The customer's fixture plate bolts to this piece with M6 screws, and it must ride around a fixed dust cover. z from the table, x from the middle, y from its motor end.

Below it is a saddle, 67 mm wide, top at z 64, with M5 threads at x ±27.5, y 24, 74 and 124, and its far end at y 134. Two rubber stops strike that end at x ±25.5, z 65.5.

The cover's skirts hang between x 52.2 and 54, down to z 60; its inner ribs reach down to z 73.3, its top is at z 84. The motor flange reaches z 86. Fixed walls rise to z 61 inside x 44, with shoulders at z 48.5 outside. Total width may be 150 mm.

It carries 1,471 N flat, or 785 N lengthwise when upright. A sensor flag needs two M4 threads on one side. Dust, and bare hands. 1,200 a year.

The load has to get from above the cover to a saddle beneath it, so the section is a deck with a trough and a wing on each side. It is the same all along, which makes it an extrusion in 6063-T6. The saddle seat, ends and wing tops are milled, and its edges are broken because hands touch it.

The troughs are 6 mm wide and leave 2 to 2.2 mm beside the skirts and 1.5 mm below them. The wing tops at z 87.5 lift the fixture plate 1.5 mm over the motor flange. The wings are 11.5 mm thick, to hold M6 threads 14 mm deep.

The 5 mm legs between deck and troughs are the weakest place: 735 N on a 14 mm lever over 134 mm of length gives 18 MPa. A recess 1 mm deep locates the saddle, and the deck's screw heads lie sunk.

The part in build123d (millimetres):

```python
"""Carriage."""

from math import radians, tan
from build123d import *

EDGE = 0.4  # broken edges
LEAD_IN = 0.5  # mouths of bores and ends of shafts
PITCH = {3: 0.5, 4: 0.7, 5: 0.8, 6: 1.0}
CLEAR = {3: 3.4, 4: 4.5, 5: 5.5}
DRILL_POINT = 140
CARRIAGE_Y, CARRIAGE_L = 159, 134
DECK_X, DECK_Z, DECK_UNDER_Z = 50, 72, 64
LEG_X, KEEL_Z, TROUGH_Z = 45, 51.5, 58.5
WING_IN, WING_OUT, WING_Z = 56, 67.5, 87.5
PAYLOAD_X, PAYLOAD_PITCH, PAYLOAD_THREAD = 61.5, 53, 14
FLAG_Z, FLAG_PITCH = 68.5, 15
DECK_SCREW_X, DECK_SCREWS_Y, DECK_CBORE = 27.5, [183, 233, 283], (9.5, 5.3)
NECK_X = 33.5
NECK_PLAY = 0.05


def both(x, *rest):
    """A place on the left and its twin on the right."""
    return [(-x, *rest), (x, *rest)]


DECK_SCREWS = [place for y in DECK_SCREWS_Y for place in both(DECK_SCREW_X, y)]
PAYLOAD_HOLES = [place for k in (-1, 0, 1) for place in both(PAYLOAD_X, CARRIAGE_L / 2 + k * PAYLOAD_PITCH)]
FLAG_HOLES = [(CARRIAGE_L / 2 + way * FLAG_PITCH / 2, FLAG_Z) for way in (-1, 1)]


def front(y=0):
    """A face that looks toward the motor; its coordinates are x and z."""
    return Plane.XZ.offset(-y)


def top(z, start_y=0):
    """A face that looks up, on a piece that starts at start_y along the travel."""
    return Plane((0, -start_y, z))


def outline(corners):
    with BuildSketch() as sketch:
        Polygon(*[corner[:2] for corner in corners], align=None)
        for x, y, radius in (corner for corner in corners if len(corner) == 3):
            fillet(sketch.vertices().sort_by_distance((x, y, 0))[0], radius)
    return sketch.sketch


def symmetric(half):
    right = [corner for corner in half if corner[0]]
    return outline(right + [(-x, *rest) for x, *rest in reversed(right)])


def turned(corners):
    """A solid of revolution about z, from (radius, z) corners."""
    with BuildPart() as part:
        with BuildSketch(Plane.XZ):
            add(outline(corners))
        revolve(axis=Axis.Z)
    return part.part


def bored(*steps, lead=LEAD_IN, point=False):
    """The room of a hole below z = 0: (diameter, depth) steps under a chamfered mouth."""
    corners, z = [(0, 0)] + [(steps[0][0] / 2 + lead, 0)] * (lead > 0), lead
    for d, depth in steps:
        corners += [(d / 2, -z), (d / 2, -depth)]
        z = depth
    return turned(corners + [(0, -z - point * steps[-1][0] / 2 / tan(radians(DRILL_POINT / 2)))])


def tapped(d, depth):
    """A blind tapped hole, drilled three pitches past its thread."""
    return bored((d, depth), (d - PITCH[d], depth + 3 * PITCH[d]), lead=EDGE, point=True)


def carriage_section(stock=0):
    """Deck, troughs for the cover's skirts, and wings; stock lies on the wing tops and in the saddle's seat."""
    seat = NECK_X + NECK_PLAY - stock
    return symmetric([
        (seat, DECK_UNDER_Z - stock), (seat, DECK_UNDER_Z - 1), (LEG_X, DECK_UNDER_Z - 1, 1), (LEG_X, KEEL_Z, 1.5),
        (WING_OUT, KEEL_Z, 7), (WING_OUT, WING_Z + stock), (WING_IN, WING_Z + stock), (WING_IN, TROUGH_Z, 1.5),
        (DECK_X, TROUGH_Z, 1.5), (DECK_X, DECK_Z, 2), (0, DECK_Z)])


with BuildPart() as part:
    with BuildSketch(front()):
        add(carriage_section())
    extrude(amount=-CARRIAGE_L)
    chamfer(part.faces().filter_by(Axis.Y).edges() + part.edges().filter_by(Axis.Y).group_by(Axis.Z)[-1], EDGE)
    with Locations(top(WING_Z)), Locations(PAYLOAD_HOLES):
        add(tapped(6, PAYLOAD_THREAD), mode=Mode.SUBTRACT)
    with Locations(top(DECK_Z, CARRIAGE_Y)), Locations(DECK_SCREWS):
        add(bored(DECK_CBORE, (CLEAR[5], DECK_Z - DECK_UNDER_Z), lead=EDGE), mode=Mode.SUBTRACT)
    with Locations(Plane.YZ.offset(WING_OUT)), Locations(FLAG_HOLES):  # for a sensor flag
        add(bored((4, WING_OUT - WING_IN), lead=EDGE), mode=Mode.SUBTRACT)

result = part.part
```
